On the side of a prosthetic knee that faces the other leg, a plate closes the end of the knee axle and keeps the axle from wandering out.

Datum: the knee's middle plane and the axle's centre; x forward, z up.
- The plate's seat on the frame lies 22 mm from the middle plane; the frame's side around it lies at 24 mm.
- Axle: 10 mm, ending 0.1 mm below the seat, tapped M4 in its centre.
- Second fixing: M4 thread in the frame at x 26.2, z -84.5.
- Both screws are countersunk, with heads 8.96 mm across and 2.48 mm high.
- Nothing may reach beyond 26 mm from the middle plane, and no edge may catch trousers or skin.
- Load: light end thrust from the axle. Rain and sweat.
- 1,500 a year.

The load is small, so the job is to hold two screws 88 mm apart and feel smooth. 6061-T6 sheet, 2.5 mm thick, is enough. It puts the outer face at 24.5 mm, only half a millimetre proud of the frame.

The thickness comes from the screws: a head 2.48 mm high needs nearly all of it. The countersinks are 9 mm across, so the heads lie flush and pull on a cone 2.25 mm deep. Countersinks of 8.6 mm would leave the heads about 0.2 mm proud, with rims that can catch cloth or skin. The heads reach right to the back of the plate, so the designers of axle and frame are asked to chamfer the mouths of their M4 threads to 4.5 mm.

The outline is broad round the axle and runs down to a rounded lobe at the lower screw. That second screw also stops the plate from turning with the axle. All corners in plan are rounded, and the outer edge has a 1.5 mm radius against snagging. The plate is milled, since edge radius and countersinks need the mill anyway, then coated.

The part in CadQuery (millimetres):

```python
"""Inner side plate, on the -y side of the knee's middle plane (y = 0). The axle's centre is at x = -7, z = 0."""

import cadquery as cq

KNEE_X = -7
PLATE_Y = 22
PLATE_T = 2.5
LOBE = (19.2, -84.5)
SIDE_PLATE = {(-17, 8): 7, (-18.4, -4): 11.2, (-1, -24.5): 20, (6.9, -58): 100, (12, -92.6): 8.2, (28.9, -92.6): 8.2, (23, 6.5): 22, (-2, 17.2): 22}  # corner: radius
PLATE_ROUND = 1.5


def across(y):
    """The side view, at that y."""
    return cq.Workplane("XZ", origin=(0, y, 0))


def plate_plan():
    corners = list(SIDE_PLATE)
    plan = cq.Sketch().polygon(corners + corners[:1])
    for (x, z), radius in SIDE_PLATE.items():
        corner = cq.selectors.NearestToPointSelector((x, z, 0))
        plan = plan.reset().vertices(corner).fillet(radius)
    return plan.reset()


plate = across(-PLATE_Y).placeSketch(plate_plan()).extrude(PLATE_T)
plate = plate.faces("<Y").edges().fillet(PLATE_ROUND)

result = (
    plate.copyWorkplane(across(-PLATE_Y - PLATE_T))
    .pushPoints([(KNEE_X, 0), LOBE])
    .cskHole(4.5, 9, 90)  # the 8.96 heads lie flush
)
```
